A nut on a lead screw turns our grating by pushing a pin on this lever. The pin's distance from the shaft sets the wavelength scale, so it must be 50 mm and stay so.

Datum: the shaft's axis, z = 0 on top of the nut. The lever has to fit between z 0 and 8.5, where a spring washer begins. The shaft is 8 mm thick, with a flat 3.5 mm from its axis facing away from the pin, and an M3 x 6 set screw must lock it there. The pin is 4 mm thick and 20 mm long, parallel to the shaft, and is pushed at z -6. A return spring pulls with up to 4 N on a 3 mm post, a grooved pin, 20 mm from the axis on the same side. The lever swings from -1 to 47 degrees; at zero the nut's upright part begins 56.4 mm from the axis. 3,000 instruments a year.

Forces are tiny and position is everything, so I want a flat plate with all three holes made in one setting. It is laser cut from 6 mm aluminium 5052, and the holes are then reamed in one jig, which holds the 50 mm.

The thickness comes from the set screw. An M3 thread enters through the edge, and 6 mm leaves 1.5 mm above and below it. It also fits the 8.5 mm space and gives the pin a long seat, as the pin is pushed well below the plate. Pin and post are pressed in; the pin's hole is 3.97 mm for that, and the post's grooves grip in a plain 3 mm hole.

Round the shaft the hub has a radius of 11 mm. That leaves 7 mm of metal, so the 6 mm set screw is buried. From there the sides run straight to a tip of 5 mm radius: 3 mm of metal round the pin, and an end at 55 mm, clear of the nut's upright part by 1.4 mm.

The part in OpenSCAD (millimetres):

```openscad
// Sine arm. z = 0 here is the plate's underside, which sits at z 2.5 of the brief, 2.5 mm above the nut.

$fn = 96;

ARM = 50;
SHAFT_D = 8;
ARM_T = 6;
ROD_D = 4;
SPRING_R = 20;
ARM_HUB = 11;
ARM_TIP = 5;
PRESS = 0.03;
ARM_HOLES = [[0, SHAFT_D], [SPRING_R, 3], [ARM, ROD_D - PRESS]];
eps = 0.01;

module arm_profile() {
    hull() {
        circle(r = ARM_HUB);
        translate([0, ARM]) circle(r = ARM_TIP);
    }
}

difference() {
    linear_extrude(height = ARM_T) arm_profile();

    for (hole = ARM_HOLES)
        translate([0, hole[0], -eps])
            cylinder(d = hole[1], h = ARM_T + 2 * eps);

    translate([0, 0, ARM_T / 2])
        rotate([90, 0, 0])
            cylinder(r = 1.5, h = ARM_HUB + eps);  // M3
}
```
